- Closes the top of an upright bearing housing on a robotic mower's front caster and keeps rain, grit and clippings off the bearing.
- Datum: the housing's top face, about 28.6 mm across.
- The bore is 22.8 mm at that face and 22.6 mm at 7 mm down. The bearing's top lies 8 mm down.
- In the middle turns a 12 mm washer with an 8 mm screw head, whose top is 3.4 mm below the datum. Nothing may touch it.
- It carries no load but its own grip, through vibration and hosing. It must come out by hand for service and go back in.
- 60,000 a year.

I make this a soft plug, because a rigid one would need a close bore to stay in through vibration. Moulded in TPE, it can be squeezed past its own bead and reused.

The bead is 23.5 mm across, 3.6 mm below the face, where the bore is about 22.7 mm. That 0.8 mm of interference gives both grip and seal. The plug's wall tapers below the bead to find the bore, and ends 5 mm down, 3 mm short of the bearing.

Inside it is hollow: the roof's underside lies 0.2 mm above the datum, so the turning screw head has 3.6 mm of air. A 28 mm brim, 2 mm thick, covers the joint and stays just within the housing's edge. The mould parts under that brim, away from the sealing bead.

The cap must come out by hand, and a plain round brim wouldn't allow that: it lies flat and ends 0.3 mm inside the housing's edge, so a finger can't get under it. I therefore give the brim a pull tab, 10 mm wide, 2 mm thick and reaching 6 mm past it. The cap is fitted with its tab pointing forward, which keeps it clear of the chassis on either caster. The housing stands 10 mm above its flange, which leaves room for a fingertip under the tab, and the tab's flat underside lies on the same parting line.

The model, in build123d:

```python
"""Dust cap."""

import math
from build123d import *

def outline(corners, z=0.0):
    """The wire through corners (x, y, radius)."""
    edges, turns = [], []
    for a, b, c in zip(corners[-1:] + corners[:-1], corners, corners[1:] + corners[:1]):
        p = Vector(*b[:2], z)
        u, v = ((Vector(*q[:2], z) - p).normalized() for q in (a, c))
        r, half = b[2] if len(b) > 2 else 0, math.radians(u.get_angle(v)) / 2
        turns.append((p + u * (r / math.tan(half)), p + (u + v).normalized() * (r / math.sin(half) - r), p + v * (r / math.tan(half))) if r else (p,))
    for turn, following in zip(turns, turns[1:] + turns[:1]):
        edges += [Edge.make_three_point_arc(*turn)] if len(turn) == 3 else []
        edges.append(Edge.make_line(turn[-1], following[0]))
    return Wire(edges)


def profile(corners):
    """A half section (r, z, radius), to be revolved about z."""
    return Plane.XZ * Face(outline(corners))


with BuildPart() as cap:
    revolve(profile([(9.7, -5), (11, -5), (11.75, -3.6), (11.55, -2.4), (11.6, 0), (14, 0), (14, 2, 1), (0, 2), (0, 0.2), (9.5, 0.2)]), Axis.Z)
    # pull tab, level with the brim; -y is the mower's front
    add(Solid.extrude(Face(outline([(-5, -20, 3), (5, -20, 3), (5, -11, 0), (-5, -11, 0)])), (0, 0, 2)))

result = cap.part
```
